In the base joint of a bench-top robot arm a toothed belt drives the hollow input shaft of a reducer, and this part takes the belt on that shaft, at 0.8 of the speed of the motor's 32-tooth HTD 5M pulley. The shaft is 38 mm across and stands 19.5 mm out of the reducer's face; it carries a fixed key, 5 mm wide and 2 mm high, that ends 1 mm short of the free tip. The belt is 10 mm wide and must slip on over that tip with this part in place, the motor's pulley keeps it from drifting toward the tip, and the shaft takes up to 2.6 N m at 3,300 rpm; we need 200 a year.

A speed of 0.8 against 32 teeth means 40 teeth, 62.5 mm across the tips. The belt has to come over the free end, so that end has no flange. The only flange is on the reducer's side, where the motor's pulley does not guard the belt. I make it 6.5 mm thick, so that it also serves as the collar for an M4 set screw, which bears on the key.

The teeth are 11 mm wide for the 10 mm belt. In all the pulley is 17.5 mm long, 2 mm less than the shaft offers.

The key carries 2.6 N m / 19 mm = 137 N over about 2 × 16.5 mm, or 4 MPa, so 6061-T6 is ample. Between the keyway and the root of a groove 7.8 mm remain. The blank is turned, and the grooves and keyway are cut afterwards; at 200 a year the mill cuts the teeth without a special hob. Anodising protects the flanks.

The model, in CadQuery:

```python
"""J1 pulley."""

import math
import cadquery as cq

LEAD_IN = 0.5  # chamfer at the mouth of a bore

# HTD5 belting
PITCH, LINE = 5, 0.57
DEPTH, ROOT, TIP = 2.2, 1.65, 0.5
FACE, COLLAR, GRUB = 11, 6.5, 4

TEETH = 40
BORE = 38
KEY_WIDTH, KEY_HEIGHT = 5, 2  # DIN 6885 A; its height over the shaft
FLANGE_H = 2  # a pulley has one flange or collar; the two of a belt face each other

tip_radius = TEETH * PITCH / math.tau - LINE
collar_radius = tip_radius + FLANGE_H
keyway_top = BORE / 2 + KEY_HEIGHT + 0.2


def polar(r, angle, about=(0, 0)):
    return (about[0] + r * math.cos(math.radians(angle)), about[1] + r * math.sin(math.radians(angle)))


def turned(points, angle):
    """The same points, turned by angle."""
    return [polar(math.hypot(u, v), angle + math.degrees(math.atan2(v, u))) for u, v in points]


def groove_points():
    """One groove, on the x axis: a tip, the root and the next tip. The flanks flare between them."""
    angle = math.degrees(math.asin((ROOT + TIP + 0.05) / (tip_radius - TIP)))
    tip = polar(tip_radius - TIP, -angle)
    root = (tip_radius - DEPTH + ROOT, 0)
    du, dv = root[0] - tip[0], root[1] - tip[1]
    land = -180 / TEETH  # directions square to the land and to the flank
    flank = math.degrees(math.atan2(dv, du) - math.acos((TIP + ROOT) / math.hypot(du, dv)))
    half = [
        polar(TIP, land, tip),
        polar(TIP, (land + flank) / 2, tip),
        polar(TIP, flank, tip),
        polar(-ROOT, flank, root),
    ]
    return half + [(root[0] - ROOT, 0)] + [(u, -v) for u, v in reversed(half)]


def toothed():
    """The teeth begin at z = 0, on the flange or the collar."""
    groove, step = groove_points(), 360 / TEETH
    teeth = cq.Workplane("XY").moveTo(*turned(groove, -step / 2)[-1])
    for k in range(TEETH):
        p = turned(groove, (k + 0.5) * step)
        teeth = (
            teeth.lineTo(*p[0])
            .threePointArc(p[1], p[2])
            .lineTo(*p[3])
            .threePointArc(p[4], p[5])
            .lineTo(*p[6])
            .threePointArc(p[7], p[8])
        )
    return teeth.close().extrude(FACE)


wheel = (
    cq.Workplane("XY")
    .circle(collar_radius)
    .extrude(-COLLAR)
    .union(toothed())
    .faces("<Z")
    .workplane(origin=(0, 0, -COLLAR))
    .hole(BORE)
    .edges("%CIRCLE")
    .filter(lambda e: abs(e.radius() - BORE / 2) < 1e-4)
    .chamfer(LEAD_IN)
)

keyway = (
    cq.Workplane("XY")
    .box(keyway_top, KEY_WIDTH, COLLAR + FACE, centered=(False, True, False))
    .translate((0, 0, -COLLAR))
)

# the set screw's hole in the collar, over the key
grub_hole = cq.Workplane("YZ", origin=(0, 0, -COLLAR / 2)).circle(GRUB / 2).extrude(collar_radius + 1)

result = wheel.cut(keyway).cut(grub_hole)
```
